A model turbojet lies between two rails in an aircraft's tail. Two of the parts asked for here, one from above and one from below, clamp it to them. Positions are from the engine's axis.

- Engine case: 83 mm in diameter. Two raised beads, 1 mm proud and 24.4 mm apart, mark the place to grip it.
- Rails: one each side, upper faces 1.2 mm below the level of the axis. M3 bolts pass down through both parts and the rail at 60 mm either side, 7 mm ahead of and behind the middle of the grip.
- Thrust: 63 N forwards, which must not rely on friction.
- Temperature: design for 350 °C.
- The engine comes out for service, so the clamp is undone often.
- Aircraft skin: inside radius about 77 mm.
- Need: 100 a year, two per engine.

Heat rules out plastics and makes aluminium doubtful. Stainless 304 sheet, 1 mm thick, still has about half its yield strength at 350 °C, some 100 MPa against the 3 MPa that the thrust puts into the ears, and it bends easily. A machined clamp block would be heavier and dearer for a part needed only 100 times a year.

The blank is 24 mm wide, so it drops between the beads with 0.4 mm of play. Thrust then presses a bead against the strap's edge, and the grip only has to stop the engine turning or rattling.

The middle is rolled to the case's 41.5 mm radius over 160 degrees. Short straights lead to two bends of 1.5 mm inside radius and to flat ears that reach 66 mm from the axis. The ears stop 0.2 mm short of the engine's centre plane. Two straps facing each other leave a 0.4 mm gap, which the bolts draw on to grip the case. The lower strap's ears rest on the rails.

Each ear has two 3.4 mm holes. The strap is symmetrical, so one part serves above and below.

The part in build123d (millimetres):

```python
"""Engine strap."""

import math
from build123d import *

CUT = Mode.SUBTRACT
M3_CLEAR = 3.4
ENGINE_R = 41.5
RAIL_X = 60
CLAMP_T = 1
CLAMP_W = 24
CLAMP_GAP = 0.4
CLAMP_BEND = 1.5
CLAMP_ROLL = 160
CLAMP_REACH = 66
CLAMP_PITCH = 14
UPWARD = Rot(-90, 0, 0)


def rod(d, z0, z1, mode=Mode.ADD):
    """A cylinder along Z at each current location."""
    with Locations((0, 0, (z0 + z1) / 2)):
        Cylinder(d / 2, abs(z1 - z0), mode=mode)


def clamp_line():
    """The straight between roll and ear, and the flat of an ear."""
    lean = math.radians(90 - CLAMP_ROLL / 2)
    reach = ENGINE_R + CLAMP_T + CLAMP_BEND
    straight = (reach * math.sin(lean) - CLAMP_GAP / 2 - CLAMP_T - CLAMP_BEND) / math.cos(lean)
    return straight, CLAMP_REACH - reach * math.cos(lean) - straight * math.sin(lean)


straight, ear = clamp_line()
y, knee = (CLAMP_GAP + CLAMP_T) / 2, CLAMP_BEND + CLAMP_T / 2
with BuildPart() as part:
    with BuildSketch():
        with BuildLine():
            run = Line((-CLAMP_REACH, y), (ear - CLAMP_REACH, y))
            for r, angle, flat in ((knee, CLAMP_ROLL / 2, straight), (ENGINE_R + CLAMP_T / 2, -CLAMP_ROLL, straight), (knee, CLAMP_ROLL / 2, ear)):
                arc = JernArc(run @ 1, run % 1, r, angle)
                run = Line(arc @ 1, arc @ 1 + (arc % 1) * flat)
        trace(line_width=CLAMP_T)
    extrude(amount=CLAMP_W / 2, both=True)
    with Locations(*[Pos(x, 0, z / 2) * UPWARD for x in (-RAIL_X, RAIL_X) for z in (-CLAMP_PITCH, CLAMP_PITCH)]):
        rod(M3_CLEAR, 0, 3, CUT)

result = part.part
```
